- Hangs a small camera below a toy drone on rubber dampers and lets it tilt by hand.
- Datum: middle of the tilt axis, which runs along y; x to the rear, z up.
- Four dampers at (±18, ±19), each with a 4 mm neck and a groove from z = 28.5 to 30.
- Screws of the plate above, at (±11, 0), must be reached by a driver from below.
- Camera: side faces at y = ±28.9 with pivot threads; case top at z = 20.5 when level. A fin on the top, 5 mm high, has its front face 4 mm ahead of the axis.
- Pivot screws have a shoulder 2.6 mm across and 3 mm long. Under each head lies a rubber washer, 1.5 mm thick when free, best squeezed by about 0.25 mm.
- Travel: level to 45° down, stopped at both ends.
- Load: 40 g at 5 g.
- 30,000 a year.

Dampers above and a pivot below make this a plate with two hanging cheeks, moulded in one piece of ABS. A slide cores the hole in each cheek.

The plate is 1.5 mm thick to fit the dampers' grooves. It has 4 mm holes for their necks and 4.4 mm holes for the driver.

Each cheek is 11 mm wide and tapers from 2.4 to 1.76 mm at the pivot. The shoulder sets the squeeze: 3 mm, less 1.76 mm of cheek and 0.02 mm of gap, leaves 1.22 mm for the 1.5 mm washer. Friction then does not depend on how hard the screw is driven.

Two blocks reach down to the case's top and stop it at level. A third meets the fin at 45°. Cross ribs 2.4 mm deep stiffen the plate between the cheeks and end at z = 26.1, just above the fin's 25.8 mm sweep.

CAD program (FreeCAD, mm):

```python
"""Camera cradle. The lower damper plate, with a yoke whose cheeks two rubber washers press against the camera.
The tilt axis lies at x = 2, z = -81 here, not at the origin."""

import math
import FreeCAD as App
import Part
from FreeCAD import Vector

DRAFT = 1
SCREW_POCKET = 4.4
SHOULDER = 2.6
MOUNT_X = 2
MOUNT = (48, 50)
MOUNT_THICK = 1.5
CRADLE_Z = -52.5
DAMPER_X = 18
DAMPER_Y = 19
DAMPER_NECK = 4
MOUNT_SCREW_X = 11
TILT_Z = -81
TILT = 45
CHEEK, CHEEK_THICK, CHEEK_Y, CHEEK_GAP = 11, 2.4, 28.9, 0.05
CAMERA = (57, 41)
CAMERA_PIVOT = 4
FIN_HEIGHT = 5


def lean(height, draft=DRAFT):
    return abs(height) * math.tan(math.radians(draft))


def rod(d, start, end):
    way = end - start
    return Part.makeCylinder(d / 2, way.Length, start, way)


def frame(x0, x1, y0, y1, z, inset=0):
    """A level rectangle."""
    (x0, x1), (y0, y1) = sorted((x0, x1)), sorted((y0, y1))
    corners = [(x0 + inset, y0 + inset), (x1 - inset, y0 + inset), (x1 - inset, y1 - inset), (x0 + inset, y1 - inset)]
    return Part.makePolygon([Vector(x, y, z) for x, y in corners + corners[:1]])


def pad(x0, x1, y0, y1, root, tip, draft=DRAFT):
    """A block, rib or pocket along z: these sizes at its root, narrower at its tip."""
    return Part.makeLoft([frame(x0, x1, y0, y1, root), frame(x0, x1, y0, y1, tip, lean(tip - root, draft))], True, True)


def pairs(spots):
    """These places and their mirror images across the centre plane."""
    return [(x, s * y) for x, y in spots for s in (-1, 1)]


def lug(x, half, y0, y1, root, axis):
    """A lug that hangs from root, with bevelled corners round an axis along y."""
    slim, way = lean(axis - root, 0.7), math.copysign(1, axis - root)
    rows = ((root, half + slim, 0), (axis + way * 0.42 * half, half + slim, slim), (axis + way * half, 0.42 * half + slim, slim + lean(half, 0.7)))
    return Part.makeLoft([frame(x - w, x + w, y0, y1, z, i) for z, w, i in rows], True, True)


MOUNT_SCREWS = [(MOUNT_X + s * MOUNT_SCREW_X, 0) for s in (-1, 1)]
DAMPERS = pairs([(MOUNT_X - DAMPER_X, DAMPER_Y), (MOUNT_X + DAMPER_X, DAMPER_Y)])


def rounded_block(x, y, z, length, width, r):
    """A block as thick as the plate, centred on x and y, with round upright edges."""
    block = Part.makeBox(length, width, MOUNT_THICK, Vector(x - length / 2, y - width / 2, z))
    return block.makeFillet(r, [e for e in block.Edges if e.BoundBox.ZLength > MOUNT_THICK / 2])


def damper_plate(z, hole):
    """A waisted plate with a hole for each damper, and two holes for the screws or their driver."""
    plate = rounded_block(MOUNT_X, 0, z, MOUNT[0], MOUNT[1], 6)
    cuts = [rounded_block(x, y, z, 20, 16, 5) for x, y in pairs([(MOUNT_X, MOUNT[1] / 2)])]
    cuts += [Part.makeCylinder(DAMPER_NECK / 2, MOUNT_THICK, Vector(x, y, z)) for x, y in DAMPERS]
    cuts += [Part.makeCylinder(hole / 2, MOUNT_THICK, Vector(x, y, z)) for x, y in MOUNT_SCREWS]
    for c in cuts:
        plate = plate.cut(c)
    return plate


def tilt_hole(y0, y1):
    return rod(SHOULDER + 0.2, Vector(MOUNT_X, y0, TILT_Z), Vector(MOUNT_X, y1, TILT_Z))


CHEEK_ROOT = CHEEK_Y + CHEEK_GAP - lean(CRADLE_Z - TILT_Z, 0.7)

top = TILT_Z + CAMERA[1] / 2
fin = App.Rotation(Vector(0, 1, 0), -TILT).multVec(Vector(-CAMERA_PIVOT, 0, CAMERA[1] / 2 + FIN_HEIGHT)) + Vector(MOUNT_X, 0, TILT_Z)

cradle = damper_plate(CRADLE_Z, SCREW_POCKET)
parts = []
for s in (-1, 1):
    side = [(12, 12), (12, 22), (CHEEK / 2 + 0.4, CHEEK_ROOT + CHEEK_THICK)]
    outline = [Vector(MOUNT_X + half, s * y, CRADLE_Z) for half, y in side]
    outline += [Vector(MOUNT_X - half, s * y, CRADLE_Z) for half, y in reversed(side)]
    parts.append(Part.Face(Part.makePolygon(outline + outline[:1])).extrude(Vector(0, 0, MOUNT_THICK)))
    parts.append(lug(MOUNT_X, CHEEK / 2, s * CHEEK_ROOT, s * (CHEEK_ROOT + CHEEK_THICK), CRADLE_Z, TILT_Z))
    parts.append(pad(MOUNT_X + s * 3.8, MOUNT_X + s * 5, -CHEEK_ROOT - 0.5, CHEEK_ROOT + 0.5, CRADLE_Z, CRADLE_Z - 2.4))
    parts.append(pad(MOUNT_X - 7.2, MOUNT_X - 5.6, s * 4, s * 9, CRADLE_Z, top - 0.03))  # the level stops
parts.append(pad(fin.x - 2.6, fin.x + lean(CRADLE_Z - fin.z) - 0.02, -4, 4, CRADLE_Z, fin.z - 1.5))  # the stop at full tilt
for p in parts:
    cradle = cradle.fuse(p).removeSplitter()
cradle = cradle.cut(tilt_hole(-40, 40))

result = cradle
Part.show(result)
```
